An 18 mm hinge pin carries the sprung wheel arm of a small warehouse vehicle, and something must stop it from creeping out or turning. The pin stands 7 proud of an 8 thick steel plate, and has a slot 3.3 wide at the plate's face, cut to a flat 5 from the pin's axis on the forward side. Bush friction tries to turn the pin with up to 1 N m; the wheel's side forces go elsewhere. Around the axis the plate's face is free for 30 forward, 22 up and 27 down; the plate ends at its top edge, and the space above stays open to 60 over the axis. Dust and floor dirt reach it, and the pin must come out for service. The need is 300 a year, two per vehicle.

One flat plate can do both jobs: in the slot it blocks the pin lengthwise, and its straight edge against the flat stops rotation. I laser-cut it from 3 mm S235, which leaves 0.3 of play in the slot, and zinc plate it against the dirt.

It is 21 × 40, and reaches 26 forward of the pin's axis, inside the 30 available. The long edge covers the whole flat, which is about 15 wide. At the flat's end, 1 N m becomes about 135 N.

Two M5 screws, 18 ahead of the axis and 24 apart, keep the plate from swinging; a single screw would let it pivot away from the flat. Their 5.5 holes let the edge be pushed up to the pin before tightening. With both screws out, the keeper slides up 28 along the flat, out of the slot, and the pin is free.

CAD program (CadQuery, mm):

```python
"""Pin keeper."""

import cadquery as cq

CLEAR = {2: 2.4, 3: 3.4, 4: 4.5, 5: 5.5, 6: 6.6, 8: 9, 10: 11}  # clearance holes
PIN_D = 18
PIN_SLOT = (3.3, 4)
KEEPER, KEEPER_SCREWS = (21, 40, 3), (18, 24)  # its screws: ahead of the pin, apart

result = (
    cq.Workplane("XY")
    .box(*KEEPER, centered=(False, True, False))
    .translate((PIN_SLOT[1] - PIN_D / 2 - KEEPER[0], 0, 0))
    .edges("|Z")
    .fillet(3)
    .faces(">Z")
    .workplane(origin=(-KEEPER_SCREWS[0], 0, KEEPER[2]))
    .rarray(1, KEEPER_SCREWS[1], 1, 2)
    .hole(CLEAR[5])
)
```
